- Lower half of a two-blade folding propeller; joins the blades to the drive and comes off for repair.
- Datum: rotor axis, underside of the blade carrier; z up, mm.
- Drive stem: 3.2 across, from z −1.6 to 4.1, with a flat 1.3 from the axis above z 1.3. A 0.95 mm pilot hole crosses it at z 2.7, entered from the flat.
- Blades: pivots 6.5 to each side; eyes 7.0 across, from z 1.3 to 4.2.
- Upper half: underside at z 4.3. Its two 3 mm posts pass through the eyes and end at z 1.2 in short cones, with pilot holes for 1.2 mm screws.
- Loads: 8,500 rpm, about 10 N outward from each blade, 5.3 mN m, 0.54 N lift.
- It must run in balance.
- 600,000 a year, four in each craft.

Blade pull governs: 10 N on each post. Conical seats in the hub's plate catch the posts' ends, so each post is held at both ends instead of hanging from the upper half. The plate is 20.2 × 7.2 × 1.2 mm with round ends. Acetal lets the blade eyes slide freely over it.

A 5.2 mm boss takes the stem. Its bore tapers slightly and has a matching flat, which carries the torque and lines up the cross holes. One screw through the boss then holds the whole propeller. Its head bears on a flat cut in the boss, and a small block under the opposite side of the plate balances it.

The steel screw, with its holes and flats, pulls about 68 mg·mm to its side. The block is partly merged with the boss, so at 5.0 mm along the plate it would give back only 44 and leave a gap of 24 mg·mm. It is therefore 6.9 mm long, which gives back 68.

Balance also needs a bore without play. With blades and upper half, the propeller weighs about 1.7 g. In a plain bore it could sit 0.05 mm off the axis along the flat before the screw stops it in its 1.3 mm hole: 85 mg·mm. So two fine lengthwise ribs, 0.1 mm high, one toward each pivot, bridge the gap of 0.08 mm and grip the stem between them. Square to the flat, the tightened screw draws the propeller toward the block until the flats meet. With the bore's flat 1.32 mm from the axis, that would be 0.02 mm, or 34 mg·mm, so it lies at 1.30 mm, as the stem's does.

The mould parts through the plate. Only the cross hole needs a slide.

The model, in CadQuery:

```python
"""Hub."""

import math
import cadquery as cq

LEAD_IN = 0.3
RIB_DRAFT = 0.6
SMALL_CLEAR = 1.4
WHEEL_Z = 13.2
WHEEL_HUB_H = 2.9
KNURL_L = 5
HUB_Z = 17.7
HUB_L = 20.2
HUB_W = 7.2
HUB_T = 1.2
HUB_BOSS_D = 5.2
PIVOT_R = 6.5
POST_D = 3
EYE_H = 2.9
EYE_Z = HUB_Z + HUB_T + 0.1
CAP_Z = EYE_Z + EYE_H + 0.1
POST_CONE = (0.25, 0.4)  # the ends of the cap's posts centre themselves in cones in the hub
STEM_D = 3.2
STEM_FLAT = 1.3
STEM_PLAY = 0.16
STEM_RIB = (0.3, 0.1)  # width, height
CROSS_Z = 20.4
CROSS_SEAT = 2.25
BALANCE = (7.1, 1.6)


def tan(degrees):
    return math.tan(math.radians(degrees))


STEM_Z = WHEEL_Z + WHEEL_HUB_H


def beyond_flat(x, z0, z1, draft=RIB_DRAFT):
    """What a flat at -x takes off a round stem or boss."""
    points = [(-x, z0), (-x + (z1 - z0) * tan(draft), z1), (-HUB_W, z1), (-HUB_W, z0)]
    return cq.Workplane("XZ").polyline(points).close().extrude(HUB_W / 2, both=True)


def cross_hole(d, mouth, z):
    """For the propeller's screw, which comes from -x."""
    r, length = d / 2, mouth + HUB_BOSS_D / 2 + 0.2
    return (
        cq.Workplane("XY", origin=(-mouth, 0, z))
        .polyline([(0, 0), (0, r + 0.15), (LEAD_IN, r), (length, r), (length, 0)])
        .close()
        .revolve(360, (0, 0), (1, 0))
    )


foot, top = STEM_Z - HUB_Z, CAP_Z - HUB_Z - 0.1
bore_r = (STEM_D + STEM_PLAY) / 2
bore_end = bore_r - (top - foot) * tan(RIB_DRAFT)
crest = bore_end - STEM_RIB[1]  # of the bore's ribs, from the axis, at the top

part = (
    cq.Workplane("XY")
    .slot2D(HUB_L, HUB_W, 90)
    .pushPoints([(0, -PIVOT_R), (0, PIVOT_R)])
    .circle(SMALL_CLEAR / 2)
    .extrude(HUB_T)
)
for y in (-PIVOT_R, PIVOT_R):
    part = part.cut(
        cq.Workplane(
            obj=cq.Solid.makeCone(
                POST_D / 2,
                POST_D / 2 - POST_CONE[0],
                POST_CONE[1],
                pnt=cq.Vector(0, y, HUB_T),
                dir=cq.Vector(0, 0, -1),
            )
        )
    )
part = part.union(cq.Workplane("XY").circle(HUB_BOSS_D / 2).extrude(foot))
part = part.union(cq.Workplane("XY", origin=(0, 0, HUB_T)).circle(HUB_BOSS_D / 2).extrude(top - HUB_T))

# 6.9 long, it balances the cross screw, though part of it merges with the boss
balance = (
    cq.Workplane("XY")
    .box(HUB_W / 2 - 0.05 - 1, BALANCE[0] - 0.2, BALANCE[1], centered=(False, True, False))
    .edges("|Z")
    .fillet(0.5)
    .translate((1, 0, -BALANCE[1]))
)
part = part.union(balance)

# Seat of the drive stem, with the flat that lines the cross holes up, and centres the hub square to the flat when the screw draws it home; two ribs centre it along the flat
seat = (
    cq.Workplane("XZ")
    .polyline([(0, foot), (bore_r + LEAD_IN, foot), (bore_r, foot + LEAD_IN), (bore_end, top), (0, top)])
    .close()
    .revolve(360, (0, 0), (0, 1))
    .cut(beyond_flat(STEM_FLAT, WHEEL_Z + KNURL_L + 0.9 - HUB_Z, top + 0.1))
)
rib_h = top + 0.1 - (foot + 0.5)
inset = rib_h * tan(RIB_DRAFT)
rib = (
    cq.Workplane("XY", origin=(0, (crest + STEM_D) / 2, top + 0.1))
    .rect(STEM_RIB[0], STEM_D - crest)
    .workplane(offset=-rib_h)
    .rect(STEM_RIB[0] - 2 * inset, STEM_D - crest - 2 * inset)
    .loft(ruled=True)
)
seat = seat.cut(rib).cut(rib.mirror("XZ"))

result = (
    part.cut(seat)
    .cut(beyond_flat(CROSS_SEAT, HUB_T, top + 0.1, 0))
    .cut(cross_hole(SMALL_CLEAR - 0.1, CROSS_SEAT, CROSS_Z - HUB_Z))
)
```
